- Holds down an autoclave's bayonet lid and seats its gasket. Heights count from the pot's mouth, angles anticlockwise from the right.
- Pot: 260 mm bore, 2 mm wall.
- Lid: six lugs, 31.8° wide, reach in to 139 mm radius, with their tops at 1.5 mm. Shut, they are centred at 30°, 90° and so on; the lid drops on 30° anticlockwise of that. Skirt inside radius 145 mm, bend into the lugs 2.25 mm.
- Lid's key pin: 4 mm, inner end at 140 mm radius, height 5.5 mm, at 170.2° when shut. It must stop the opening turn at 30° and allow one position only.
- Lock finger: 12.6° to 15.8°, in to 139 mm radius, height 4 to 7.5 mm. It must block opening.
- Gasket: flat seat at 9.5 mm, from 131 mm radius outward; it bridges 7 mm gaps.
- 27 kN at 4.1 bar; 140 °C steam.
- 2,000 a year.

Each lug takes 27 / 6 = 4.5 kN, about 10 mm outside the pot's wall. On the narrowest lug, 51 mm wide, 2 mm sheet would see 4,500 × 10 / (51 × 2² / 6), over 1,300 MPa. At 8 mm high it is 83 MPa. So I make a separate ring, laser cut from 12 mm 316L plate, as 10 mm would leave too little to turn both faces of a ring 9.5 mm high. Neck, bearing faces and seat are then turned.

- **Neck:** 1.5 mm high and 2 mm thick at the joint, for a butt weld to the pot.
- **Lugs:** 26° wide, so the lid's lugs pass through 34° gaps. At 144.4 mm radius they centre the skirt within 0.6 mm. The 2.3 mm chamfer below clears the lid's bend even with the lid 0.6 mm off centre; at 1.6 mm, its corner would then ride 0.1 mm up the bend.
- **Between lugs:** 138 mm radius, 1 mm clear of the lid's lugs.
- **Key:** the lug at 210° starts 4° late. Only there does the pin find room, and its edge stops the turn.
- **Lock:** a lug begins at 17°, just past the finger.

The offset load also tries to roll the ring; lug lift and the bending at the weld must be tested.

The part in build123d (millimetres):

```python
"""Rim ring. Its neck is butt-welded to the pot's wall; its top is the gasket's seat.
Z = 0 is the underside of the lid's lugs, 1.5 mm below the pot's mouth."""

from math import cos, radians, sin
from build123d import *

CUT = Mode.SUBTRACT
POT_R, POT_T = 132, 2  # outside radius, wall thickness
LID_R = 148
LID_T = 3
LUGS = 6
LID_TURN = 30
FLANGE_R, POT_LUG_R, POT_LUG_ANGLE, RING_H, RING_NECK = 138, 144.4, 26, 8, 1.5  # the rim ring's lugs carry 18 kN at 2.7 bar, and centre the lid's skirt
FLANGE_Z, POT_TOP = LID_T + RING_H, LID_T - RING_NECK
RING = [(2 * POT_R, POT_TOP), (2 * POT_R + 1, LID_T), (2 * POT_LUG_R - 4.6, LID_T), (2 * POT_LUG_R, LID_T + 2.3), (2 * POT_LUG_R, FLANGE_Z - 1), (2 * POT_LUG_R - 2, FLANGE_Z)]  # the lower chamfer clears the lid's bend, even off centre
KEY_LUG = 210
KEY_CUT = 4


def polar(r, angle):
    return r * cos(radians(angle)), r * sin(radians(angle))


def revolved(profile):
    with BuildPart() as p:
        with BuildSketch(Plane.XZ):
            Polygon((0, profile[0][1]), *[(d / 2, z) for i, (d, z) in enumerate(profile) if d and (d, z) != profile[i - 1]], (0, profile[-1][1]), align=None)
        revolve(axis=Axis.Z)
    return p.part


def ring_plan(reach):
    """The rim ring from above, with its lugs out to the radius reach."""
    with BuildSketch() as s:
        Circle(FLANGE_R)
        for middle in range(LID_TURN, 360, 360 // LUGS):
            Polygon((0, 0), polar(160, middle - POT_LUG_ANGLE / 2 + KEY_CUT * (middle == KEY_LUG)), polar(160, middle + POT_LUG_ANGLE / 2), align=None)
        Circle(reach, mode=Mode.INTERSECT)
        Circle(POT_R - POT_T, mode=CUT)
    return s.sketch


with BuildPart() as p:
    add(revolved(RING))
    extrude(ring_plan(LID_R), 2 * FLANGE_Z, mode=Mode.INTERSECT)

result = p.part
```
